In a welding robot's forearm joint, cables pass through a hollow shaft that spins at up to 3,700 rpm. This part stands still inside the shaft and keeps them off it.

Distances run along the axis from the part's fixed end:

- 0 to 13 mm: a fixed bore of 33.8 mm must hold the part without screws.
- Beyond it: the spinning bore, 36 mm.
- 207 to 220 mm: a bore of 34.6 mm in the forearm, which turns slowly by ±155° and steadies the free end. A lip narrows it to 32 mm at 220 mm.

What passes through:

- a 20 mm torch cable, which must be removable on its own;
- two leads of 8 mm and one of 4 mm, kept apart from the torch cable;
- the leads' round plugs, up to 19 mm across, which go through before the torch cable.

Greasy surroundings, 500 a year.

Everything inside runs parallel to the axis, so one constant section does the whole job. I have it extruded in acetal, which is slippery and takes a press fit, and saw it to 218 mm. That stops 2 mm short of the lip.

The outside is 34 mm: 0.2 mm of press in the fixed bore, 1 mm clear of the spinning shaft all round, and a running fit at the free end. As extruded, this diameter can vary by ±0.3 mm or more, which could lose the press. So the profile comes 1 mm over size outside, and is centreless ground to 34 mm ±0.05 mm.

A round channel of 21 mm takes the torch cable. It also passes the 19 mm plugs. Setting this channel 5 mm off the axis leaves a 1.5 mm wall on one side and a crescent 9 mm deep on the other, where the three leads lie side by side.

A 1 mm fin divides the two. Its 7 mm slit lets the 8 mm leads be pushed through into the crescent once their plugs have passed, and then keeps them there. The 4 mm lead could slip back out, so it goes in first and lies to one side: the 8 mm leads then leave it a gap of 2.9 mm at most on its way to the slit.

Sawing leaves sharp ends, and at the free end the cables rub on them as the forearm turns. So the inside edges at both ends, the fin's too, are rounded by 0.4 mm; 0.2 mm of the fin's thickness stays flat between its two rounds. They are milled with a corner-rounding cutter, whose tip must be under 2 mm across to follow the crescent's 1 mm corners.

The part in build123d (millimetres):

```python
"""Roll liner."""

import math
from build123d import *

ROLL_LINER_D, ROLL_LINER_WALL, ROLL_LINER_L = 34, 1.5, 218  # pressed into the fixed bore, it keeps the cables off the spinning shaft; they twist in the forearm, past its free end
TORCH_CHANNEL_D, OFF_AXIS, FIN_T, LINER_SLIT = 21, -5, 1, 7
END_ROUND = 0.4  # on the inside edges of both ends, where the cables rub


def outline(points, radius=0):
    """A face through corners (x, y) or (x, y, radius)."""
    spots, path = [Vector(p[0], p[1]) for p in points], []
    for k, p in enumerate(points):
        here, r = spots[k], p[2] if len(p) > 2 else radius
        back, ahead = (spots[k - 1] - here).normalized(), (spots[(k + 1) % len(spots)] - here).normalized()
        half = math.radians(back.get_angle(ahead)) / 2
        path.append([here + back * (r / math.tan(half)), here + (back + ahead).normalized() * (r / math.sin(half) - r), here + ahead * (r / math.tan(half))] if r else [here])
    return joined(path)


def joined(path):
    """Corners and three-point arcs, with straight lines between them."""
    edges = []
    for here, ahead in zip(path, path[1:] + path[:1]):
        edges += [Edge.make_three_point_arc(*here)] if len(here) == 3 else []
        edges.append(Edge.make_line(here[-1], ahead[0]))
    face = Face(Wire(edges))
    return face if face.normal_at().Z > 0 else -face


def oblong(x0, x1, y0, y1, radius=0):
    return outline([(x0, y0), (x1, y0), (x1, y1), (x0, y1)], radius)


def disc(radius, x=0, y=0):
    return Face(Wire.make_circle(radius, Plane((x, y, 0))))


def roll_liner_section():
    r, channel = ROLL_LINER_D / 2, TORCH_CHANNEL_D / 2
    with BuildSketch() as channels:
        Circle(r - ROLL_LINER_WALL)
        add(disc(channel + FIN_T, OFF_AXIS), mode=Mode.SUBTRACT)
        fillet(channels.vertices().filter_by(lambda v: abs(v.Y) > 1), 1)
        add([disc(channel, OFF_AXIS), oblong(0, channel, -LINER_SLIT / 2, LINER_SLIT / 2)])
    return (disc(r) - channels.sketch).face()


section = roll_liner_section()
with BuildPart() as part:
    extrude(section, ROLL_LINER_L)
    fillet([edge for end in part.faces().filter_by(Plane.XY) for wire in end.inner_wires() for edge in wire.edges()], END_ROUND)

result = part.part
```
